The motor of this gearbox lies at right angles to the gear axes, so we need a gear that turns the drive through 90 degrees, slows it about 3.25 to 1 and feeds the next stage. It spins on a fixed 2 mm steel pin. Heights are from the motor's axis, which crosses the pin's.

The motor's nylon pinion has 8 teeth, module 0.5, 20 degrees, shift +0.45, tip diameter 5.25, root diameter 3.2. It lies 4.85 to 10.15 from the pin. Below, a fixed thrust ring, 8 inside and 10 outside, has its face at −4.2. A fixed boss leaves a radius of 7.26 round the pin at that level. The next wheel is nylon: 36 teeth, shift −0.5, from −1 to 1.2, axis 11.15 away. Another gear on the pin starts at 3.1.

Expect 2,900 rpm, 0.01 N m at stall, and grease. 40,000 a year.

Eight pinion teeth at 3.25 to 1 give 26 crown teeth. Their ring has little choice of radius. Inside 6.11 the pinion would have to roll below its base circle, 1.88 × 26 / 8, where there is no involute left. Outside, the boss stops everything at 7.26. So the teeth run from 6.15 to 7.0 on a disc of 7.05.

Their tips stand at −1.7 and roots at −2.75, leaving 0.1 or more to the pinion at both. The short face is enough: 0.01 N m at 6.6 mm is 1.5 N.

The mesh pushes the gear downward, so the flat back at −4.2 runs on the thrust ring, just inside the circle of teeth.

A 9-tooth pinion for the next stage rises to 2.95, with a shift of +0.5 to avoid weak, undercut roots. It leaves 0.69 of wall over the 2.12 bore. Acetal, injection moulded in one piece, slides well on steel and against the nylon gears on both sides.

CAD program (FreeCAD, mm):

```python
"""Crown gear."""

import math
import FreeCAD as App
import Part
from FreeCAD import Vector

CASE_T = 18.8
GEAR_PLAY = 0.12
END_PLAY = 0.15
LEAD_IN = 0.3  # at the mouth of each bore
PIN_D = 2
MODULE, PRESSURE_ANGLE = 0.5, 20
FAST_TEETH = ((0.85, 1.5, 0.05), (1.1, 1.45, 0.27))  # pinion and wheel of the first spur stage: long teeth, with the backlash taken off the wheel
PINION_TOOTH, CROWN_BACKLASH = (0.8, 1.25, 0.08), 0.08  # contact ratio 1.24 at the crown's pitch circle, 1.15 with the play of pin and motor taken up
PINION_TEETH, CROWN_TEETH, PINION_SHIFT = 8, 26, 0.45
STAGES = ((9, 36, 0.5), (17, 28, 0.1), (14, 31, 0.2))  # pinion, wheel and profile shift
CROWN_RING = (6.15, 7)  # radii of the crown's teeth
CROWN_Z = (-4.2, -2.75, -1.7)  # back, roots, tips
THIRD_Z = (3.1, 5, 8.05)


def polar(radius, angle):
    return radius * math.cos(angle), radius * math.sin(angle)


def half_tooth(radius, teeth, module, shift, thinning):
    """Half the angle that an involute tooth takes up at that radius."""
    pressure = math.radians(PRESSURE_ANGLE)
    at = math.acos(min(module * teeth / 2 * math.cos(pressure) / radius, 1))
    return (math.pi / 2 + 2 * shift * math.tan(pressure) - thinning) / teeth + math.tan(pressure) - pressure - math.tan(at) + at


def gear_outline(teeth, module, shift, form):
    """An involute wheel with a tooth on +X."""
    pitch, (addendum, dedendum, thinning) = module * teeth / 2, form
    root, tip = pitch - module * (dedendum - shift), pitch + module * (addendum + shift)
    foot = max(pitch * math.cos(math.radians(PRESSURE_ANGLE)), root + 0.1 * module)
    flank = [(r, half_tooth(r, teeth, module, shift, thinning)) for r in (foot, (2 * foot + tip) / 3, tip)]
    step = 2 * math.pi / teeth
    edges = []
    for k in range(teeth):
        a = k * step
        rise, fall = ([Vector(*polar(r, a + way * half)) for r, half in flank] for way in (-1, 1))
        gap = [fall[0], Vector(*polar(root, a + flank[0][1])), Vector(*polar(root, a + step - flank[0][1])), Vector(*polar(foot, a + step - flank[0][1]))]
        edges += [Part.Arc(*rise).toShape(), Part.LineSegment(rise[2], fall[2]).toShape(), Part.Arc(*fall[::-1]).toShape()]
        edges += [Part.LineSegment(p, q).toShape() for p, q in zip(gap, gap[1:])]
    return Part.Face(Part.Wire(edges))


def crown_tooth():
    """A face-gear tooth: at each radius it is the rack that rolls with the motor's pinion."""
    _, root, tip = CROWN_Z
    sections = []
    for radius in CROWN_RING:
        rolling = radius * PINION_TEETH / CROWN_TEETH
        lean = math.tan(math.acos(MODULE * PINION_TEETH / 2 * math.cos(math.radians(PRESSURE_ANGLE)) / rolling))
        half = rolling * (math.pi / PINION_TEETH - half_tooth(rolling, PINION_TEETH, MODULE, PINION_SHIFT, PINION_TOOTH[2])) - CROWN_BACKLASH
        top = min(tip, -rolling + (half - 0.1) / lean)
        points = [Vector(radius, side * (half - (z + rolling) * lean), z) for side, z in ((-1, root), (1, root), (1, top), (-1, top))]
        sections.append(Part.makePolygon(points + points[:1]))
    return Part.makeLoft(sections, True, True)


back, root, _ = CROWN_Z
teeth, _, shift = STAGES[0]
tooth = crown_tooth()
crown = [tooth.rotated(Vector(0, 0, 0), Vector(0, 0, 1), (180 + 360 * k) / CROWN_TEETH) for k in range(CROWN_TEETH)]

gear = Part.makeCylinder(CROWN_RING[1] + 0.05, root - back, Vector(0, 0, back))
pinion = gear_outline(teeth, MODULE, shift, FAST_TEETH[0]).translated(Vector(0, 0, root)).extrude(Vector(0, 0, THIRD_Z[0] - END_PLAY - root))
gear = gear.multiFuse(crown + [pinion]).removeSplitter()

bore = (PIN_D + GEAR_PLAY) / 2
gear = gear.cut(Part.makeCylinder(bore, CASE_T, Vector(0, 0, -CASE_T / 2)))
gear = gear.cut(Part.makeCone(bore + LEAD_IN, bore, LEAD_IN, Vector(0, 0, back)))

result = gear
Part.show(result)
```
